A driverless stacker's 60 kg battery slides out sideways for service. It needs a tray to slide on. Datum: the middle of the battery's seat; x across the tray, y along the slide.

- The battery's base is 200 wide, 670 long and 8 thick, and must slide without catching.
- Two steel skids, 20 wide and 690 long, carry the tray at x -72 and +18. Their tops are 5 mm below the seat.
- Four M8 screws clamp the battery through the tray to the skids, at those x and y ±320.
- Two hold-down bars, 16 wide and 10 high, are fixed to the tray. Their outer faces are at x ±105, their undersides 9 mm above the seat.
- Drawn out to its stop, the battery has its centre 180 mm beyond the skids' end. The tray must stay down.
- The tray must come off upwards, because the drive unit below leaves that way.
- Walls stand at x -116 and +123.
- 150 a year.

The tray is a sliding surface that also holds the battery down while it hangs out, and it has to be removable. I laser-cut it from 5 mm S235, which fills the height between skids and seat, and bend up both long edges.

The edges are 35 high outside and 210 apart inside. They stand 5 mm off the 200 wide base on each side, but their bends have an inside radius of 5 mm, so the floor is flat over just 200 mm. A base that strays 3 mm rides 1 mm up a bend and meets the bar above it, so its play is 3 mm a side. The edges give the hold-down bars a face to be welded to. They also stiffen the floor where it overhangs the skid at +18 by 82 mm. Outside it is 220 wide, 6 mm clear of the nearer wall.

With the battery out, 589 N x 180 mm = 106 N m tries to tip the tray. Six M5 countersunk screws, three in each skid, hold it. Their 11.5 mm countersinks put the heads just under the surface, so the base can't catch. Four 9 mm holes pass the battery's M8 screws. The tray is powder-coated with its bars.

CAD program (build123d, mm):

```python
"""Battery tray. Countersunk screws hold it on the skids while the battery slides out; it comes off only to let the drive out.
Origin in the middle of its underside, 5 below the battery's seat."""

from build123d import *

SKID_X = (305, 395)
TRAY_HALF = 345
TRAY_T = 5
TRAY_RIM = 35
TRAY_BOLTS_Y = (-270, 0, 270)
TRAY_SINK = 11.5
BATTERY_BASE = (200, 8)
BATTERY_X = 377
BATTERY_BOLT_Y = 320
CLEAR = {3: 3.4, 4: 4.5, 5: 5.5, 6: 6.6, 8: 9, 10: 11, 12: 13.5, 16: 17.5}
SIDES = (-1, 1)
Z = Vector(0, 0, 1)


def facing(at, way, x_dir=None):
    """A place whose z axis points along way."""
    return Location(Plane(origin=at, z_dir=way, x_dir=x_dir))


def outline(*corners, mode=Mode.ADD):
    """A polygon in the open sketch; a third number rounds that corner."""
    with BuildSketch() as shape:
        Polygon(*(c[:2] for c in corners), align=None)
        for x, y, *radius in corners:
            if radius:
                fillet(shape.vertices().sort_by_distance((x, y, 0))[0], radius[0])
    add(shape.sketch, mode=mode)


def bent(points, t, r):
    """In the open sketch, a sheet of thickness t that lies left of the points, bent with inside radius r."""
    points = [Vector(*p) for p in points]
    lefts = [Z.cross(b - a).normalized() for a, b in zip(points, points[1:])]
    face, back = [], []
    for k, p in enumerate(points):
        before, after = lefts[max(k - 1, 0)], lefts[min(k, len(lefts) - 1)]
        q = p + (before + after) * (t / (1 + before.dot(after)))
        turn = before.cross(after).Z
        radii = [(), ()] if abs(turn) < 1e-9 else [(r + t,), (r,)] if turn > 0 else [(r,), (r + t,)]
        face.append((p.X, p.Y, *radii[0]))
        back.append((q.X, q.Y, *radii[1]))
    outline(*face, *reversed(back))


def rods(d, starts, way, length, mode=Mode.ADD):
    with Locations(*(facing(start, way) for start in starts)):
        Cylinder(d / 2, length, align=(Align.CENTER, Align.CENTER, Align.MIN), mode=mode)


def holes(d, starts, way, depth):
    rods(d, starts, way, depth, Mode.SUBTRACT)


TRAY_BOLTS = [(x, y) for x in SKID_X for y in TRAY_BOLTS_Y]

half, sink = BATTERY_BASE[0] / 2 + 2 * TRAY_T, TRAY_SINK / 2
with BuildPart() as tray:
    with BuildSketch(Plane.XZ):
        bent([(-half, TRAY_RIM), (-half, 0), (half, 0), (half, TRAY_RIM)], TRAY_T, TRAY_T)
    extrude(amount=TRAY_HALF, both=True)
    holes(CLEAR[8], [(x - BATTERY_X, side * BATTERY_BOLT_Y, 0) for x in SKID_X for side in SIDES], Z, TRAY_T)
    with Locations(*((x - BATTERY_X, y, TRAY_T) for x, y in TRAY_BOLTS)):
        CounterSinkHole(CLEAR[5] / 2, sink, TRAY_T, counter_sink_angle=90)

result = tray.part
```
